- Function: clamps the inner rings of a wheel hub's two bearings on a fixed, hollow axle.
- Axle thread: M75 × 1.5, ending 7.5 mm beyond the outer bearing.
- Bearing: 75 × 95 × 10 mm. Only its inner ring, up to 86 mm across, may be touched.
- Around it the hub turns, with a 95 mm bore.
- The hub's cover, which also turns, begins 8 mm beyond the bearing.
- Side load from the tyre: 520 N along the axle, either way.
- It is tightened from the open end with a spanner, before the cover goes on, and held by thread lock.
- Grease and no water; 800 a year.

A stock M75 shaft nut is 98 mm across and won't enter the 95 mm bore, so this one is made. It is 85 mm outside and 7 mm high, which leaves 5 mm all round to the turning hub and 1 mm to its cover.

The bearing side has a 1.5 mm chamfer, so the nut's face ends at 82 mm and stays on the inner ring. Face, bore and thread are turned in one chucking from tube. A face out of square would tilt the thin ring and load its balls unevenly.

The side load of 520 N is small for a thread this wide, so the 5 mm wall is set by the space, not by strength. C45 keeps the spanner slots from bruising. There are four, sunk with a 5 mm end mill centred on an 86 mm circle, so they are round notches, 4.9 mm wide at the rim and 2 mm deep. A square lug won't seat in them: the spanner is a tube with four round pins of 4.8 mm on the same circle. The notches run only 3.5 mm down from the outer face, so the face at the bearing stays whole.

CAD program (CadQuery, mm):

```python
"""Hub locknut. M75 x 1.5, slimmer than a stock nut so that it fits in the hub"""

import cadquery as cq

HUB_BEARING = (75, 95, 10)
HUB_NUT_D, NUT_H, NUT_SLOT, HUB_NUT_SLOT_H = 85, 7, (5, 2), 3.5

nut = (
    cq.Workplane("XY")
    .circle(HUB_NUT_D / 2)
    .extrude(NUT_H)
    .faces("<Z").edges().chamfer(1.5)
    .faces(">Z").edges().chamfer(0.5)
    .faces(">Z").workplane(origin=(0, 0, NUT_H))
    .hole(HUB_BEARING[0])
    .polarArray(HUB_NUT_D / 2 - NUT_SLOT[1] + NUT_SLOT[0] / 2, 0, 360, 4)
    .circle(NUT_SLOT[0] / 2)
    .cutBlind(-HUB_NUT_SLOT_H)
)

result = nut
```
